A wheel bay under the wing of a small unmanned aircraft is closed by two leaves that meet on its centre line. This is one of them. Its outer face is the given skin surface.

Datum in mm: the bay's centre line at its rear end, X forward, Y out toward this leaf's hinge, Z into the aircraft. The opening runs from x = 0 to 300 and to y = 38.8. A stop at x = 150 has its underside at z = -4, from y = 25.5 outward; the shut leaf must rest on it.

A lever carries the leaf on two feet, 4 × 7, at x = 122 and x = 281, y = 27, with undersides at z = -4. Each has a peg, 2.5 in diameter and 2 long. The spacing of the pegs can differ from the leaf's by 0.55 either way.

The lever can press the shut leaf with 8.7 N at its feet; air suction is about 1 N. It is painted with the aircraft. Ten a year.

As a piece of curved skin with mounting points behind it, the leaf is sintered from PA12 powder. It keeps 0.8 mm clear of the opening and, with 0.4 mm on its own side of the centre line, 0.8 mm from the other leaf.

The skin is only 0.8 mm thick, so a 1.2 mm stiffener runs along y = 27 for nearly the whole length. Its top edge at z = -4 is also what meets the stop, in line with the lever's feet, so the lever's push does not twist the leaf.

Each foot is bonded to a pad 8 × 9 mm. Two round sockets would not accept a 0.55 mm error. Only the one at x = 122 is round, 2.8 mm, and locates the leaf. The one at x = 281 is a slot, 4.2 × 2.8 mm along the hinge, which gives 0.85 mm each way and still holds the leaf straight. Both are 2.3 mm deep for the 2 mm pegs.

The model, in FreeCAD:

```python
"""Right outer door.

It is modelled in its place in the aircraft: origin at the beak, X aft, Y to the right wing, Z up.
MAIN_BAY is the brief's datum there, but with Y reversed, so this leaf lies at negative y in it.
"""

import FreeCAD as App
import Part
from FreeCAD import Vector

CHORD_SHARES = (0, 0.015, 0.07, 0.17, 0.31, 0.48, 0.66, 0.82, 0.95, 1)
SKIN_ROWS = [
    ((-7, 0, 0), (1514, 0, -5), (103, 190, 229, 207, 169, 128, 78, 41), (-17, -55, -114, -153, -141, -86, -30, -38)),
    ((14, 65, 0), (1472, 28, -6), (101, 186, 223, 203, 170, 130, 86, 44), (-16, -54, -111, -149, -141, -91, -36, -32)),
    ((75, 128, 0), (1414, 62, -7), (87, 170, 208, 196, 167, 131, 92, 56), (-15, -53, -107, -143, -136, -93, -42, -32)),
    ((161, 185, 0), (1404, 125, -8), (66, 140, 181, 181, 155, 124, 89, 49), (-14, -48, -96, -130, -122, -84, -41, -24)),
    ((276, 230, -1), (1398, 215, -8), (47, 105, 139, 150, 135, 110, 78, 34), (-13, -43, -83, -110, -100, -68, -30, -16)),
    ((327, 262, -8), (1383, 305, -9), (29, 83, 120, 136, 124, 97, 64, 24), (-18, -42, -72, -85, -67, -35, -14, -8)),
    ((365, 298, -16), (1353, 430, -9), (15, 66, 103, 122, 114, 93, 62, 25), (-23, -34, -46, -40, -17, -2, 1, -4)),
    ((438, 365, -28), (1299, 620, -5), (-3, 38, 72, 90, 88, 74, 52, 21), (-35, -38, -35, -18, 2, 13, 12, 0)),
    ((513, 441, -38), (1239, 820, -1), (-19, 10, 38, 60, 68, 61, 44, 20), (-45, -46, -39, -19, 7, 20, 17, 2)),
    ((555, 489, -44), (1200, 945, 0), (-28, -4, 20, 41, 55, 52, 38, 18), (-51, -50, -43, -23, 2, 17, 16, 1)),
    ((571, 507, -46), (1186, 990, 1), (-36, -22, -6, 12, 35, 37, 23, 11), (-48, -45, -38, -20, 12, 24, 15, 2)),
    ((574, 510, -47), (1183, 1000, 1), (-45, -40, -28, -10, 24, 32, 15, 5), (-45, -40, -28, -10, 24, 32, 15, 5)),
]
UPPER, LOWER = 1, -1
LEFT = -1
WALL = 0.8
EDGE = 1  # trailing edge and tip edge are blunt
GAP = 0.8  # round the leaf
MAIN_Y = 244
MAIN_BAY_AT, MAIN_BAY_PITCH, MAIN_BAY_ROLL = (832, MAIN_Y, -71), 0.5, 29
BAY_LENGTH = 300
DOOR_WIDTH = 38
SILL = -4
GOOSENECKS_X = (122, 281)
FOOT_Y = 27
PEG_D = 2.5
PEG_HOLE, PEG_SLOT, PEG_HOLE_DEPTH = PEG_D + 0.3, 4.2, 2.3  # a round hole locates each door on its lever, and a slot along the hinge lines it up
X, Y, Z = Vector(1, 0, 0), Vector(0, 1, 0), Vector(0, 0, 1)
FORWARD = App.Rotation(Z, 180)
MAIN_BAY = App.Placement(Vector(*MAIN_BAY_AT), FORWARD * App.Rotation(Y, MAIN_BAY_PITCH) * App.Rotation(X, -MAIN_BAY_ROLL))


def block(x0, x1, y0, y1, z0, z1):
    """A box between two corners."""
    return Part.makeBox(abs(x1 - x0), abs(y1 - y0), abs(z1 - z0), Vector(min(x0, x1), min(y0, y1), min(z0, z1)))


def slot(x, y, z, length, width, depth):
    """A slot along X, from its middle at the top down."""
    r = width / 2
    h = length / 2 - r
    a, b = Vector(x - h, y - r, z), Vector(x + h, y - r, z)
    c, d = Vector(x + h, y + r, z), Vector(x - h, y + r, z)
    outline = Part.Wire([
        Part.LineSegment(a, b).toShape(),
        Part.Arc(b, Vector(x + h + r, y, z), c).toShape(),
        Part.LineSegment(c, d).toShape(),
        Part.Arc(d, Vector(x - h - r, y, z), a).toShape(),
    ])
    return Part.Face(outline).extrude(Vector(0, 0, -depth))


def spline_weights(count, t):
    """The points that count at t (0 to 1) on a clamped cubic B-spline, each with its weight."""
    spans = count - 3
    first = min(max(int(t * spans), 0), spans - 1)
    knots = [min(max(k - 3, 0), spans) for k in range(first, first + 7)]
    weights = [1.0]
    for degree in (1, 2, 3):
        shares = [(t * spans - knots[k]) / (knots[k + degree] - knots[k]) for k in range(4 - degree, 4)]
        passed = [w * s for w, s in zip(weights, shares)]
        weights = [w - out + gained for w, out, gained in zip(weights + [0], passed + [0], [0] + passed)]
    return list(enumerate(weights, first))


def guide_points(face):
    """The rows of one face as points, from the left tip to the right."""
    rows = []
    for lead, trail, upper, lower in SKIN_ROWS:
        levels = [lead[2], *(z + face * EDGE / 2 for z in (*(upper if face == UPPER else lower), trail[2]))]
        rows.append([(lead[0] + (trail[0] - lead[0]) * s, lead[1] + (trail[1] - lead[1]) * s, z) for s, z in zip(CHORD_SHARES, levels)])
    return [[(x, -y, z) for x, y, z in row] for row in rows[:0:-1]] + rows


GUIDES = {face: guide_points(face) for face in (UPPER, LOWER)}


def skin_point(face, chord, span, depth=0):
    """The point at chord (0 to 1) and span (-1 to 1), at a depth under the skin."""
    rows = GUIDES[face]
    terms = [(a * b, rows[j][i]) for j, a in spline_weights(len(rows), (span + 1) / 2) for i, b in spline_weights(len(CHORD_SHARES), chord)]
    here = Vector(*(sum(w * p[k] for w, p in terms) for k in range(3)))
    if not depth:
        return here
    aft, out = skin_point(face, chord + 1e-4, span) - here, skin_point(face, chord, span + 1e-4) - here
    normal = aft.cross(out)
    normal.normalize()
    return here - normal * (face * depth)


SPANS = [k / 40 for k in range(-20, 41)]  # from the left flank to the right tip


def skin():
    """Body and right wing as one solid, lofted through its sections."""
    knots = [k / 7 for k in range(8)]

    def curve(face, span):
        rows = GUIDES[face]
        weights = spline_weights(len(rows), (span + 1) / 2)
        poles = [Vector(*(sum(w * rows[j][i][k] for j, w in weights) for k in range(3))) for i in range(len(CHORD_SHARES))]
        spline = Part.BSplineCurve()
        spline.buildFromPolesMultsKnots(poles, [4, 1, 1, 1, 1, 1, 1, 4], knots, False, 3)
        return spline.toShape()

    sections = [Part.Wire([curve(UPPER, s), Part.LineSegment(skin_point(UPPER, 1, s), skin_point(LOWER, 1, s)).toShape(), curve(LOWER, s)]) for s in SPANS]
    return Part.makeLoft(sections, True, False, False, 8)


def room():
    """The hollow over the lower skin, with a margin all round the bay."""
    chords = [k / 30 for k in range(3, 25)]
    spans = [s for s in SPANS if 0.19 < s < 0.81]

    def curve(points, parameters):
        spline = Part.BSplineCurve()
        spline.interpolate(Points=points, Parameters=parameters)
        return spline

    rows = [curve([skin_point(LOWER, c, s, WALL) for c in chords], chords) for s in spans]
    columns = [curve(list(poles), spans) for poles in zip(*(row.getPoles() for row in rows))]
    bottom = Part.BSplineSurface()
    bottom.buildFromPolesMultsKnots([column.getPoles() for column in columns],
                                    rows[0].getMultiplicities(), columns[0].getMultiplicities(),
                                    rows[0].getKnots(), columns[0].getKnots(),
                                    False, False, 3, 3)
    return bottom.toShape().extrude(Vector(0, 0, 100))  # well above the bay


def door(bay, side):
    """One half of a bay's skin, with a stiffener and two pads for its lever."""
    place = bay.toMatrix()
    hole_x, slot_x = GOOSENECKS_X

    pads = block(4, BAY_LENGTH - 12, side * (FOOT_Y - 0.6), side * (FOOT_Y + 0.6), -30, SILL)
    pads = pads.multiFuse([block(x - 4, x + 4, side * (FOOT_Y - 4.5), side * (FOOT_Y + 4.5), -30, SILL) for x in GOOSENECKS_X]).removeSplitter()
    pads = pads.cut(Part.makeCylinder(PEG_HOLE / 2, PEG_HOLE_DEPTH, Vector(hole_x, side * FOOT_Y, SILL), -Z))
    pads = pads.cut(slot(slot_x, side * FOOT_Y, SILL, PEG_SLOT, PEG_HOLE, PEG_HOLE_DEPTH))

    hollow = room().common(block(-1, BAY_LENGTH + 1, -side, side * (DOOR_WIDTH + 1), -40, 1).transformed(place))
    hollow = hollow.cut(pads.transformed(place))

    leaf = skin().common(block(GAP, BAY_LENGTH - GAP, side * GAP / 2, side * DOOR_WIDTH, -40, 0).transformed(place))
    return leaf.cut(hollow)


result = door(MAIN_BAY, LEFT)
Part.show(result)
```
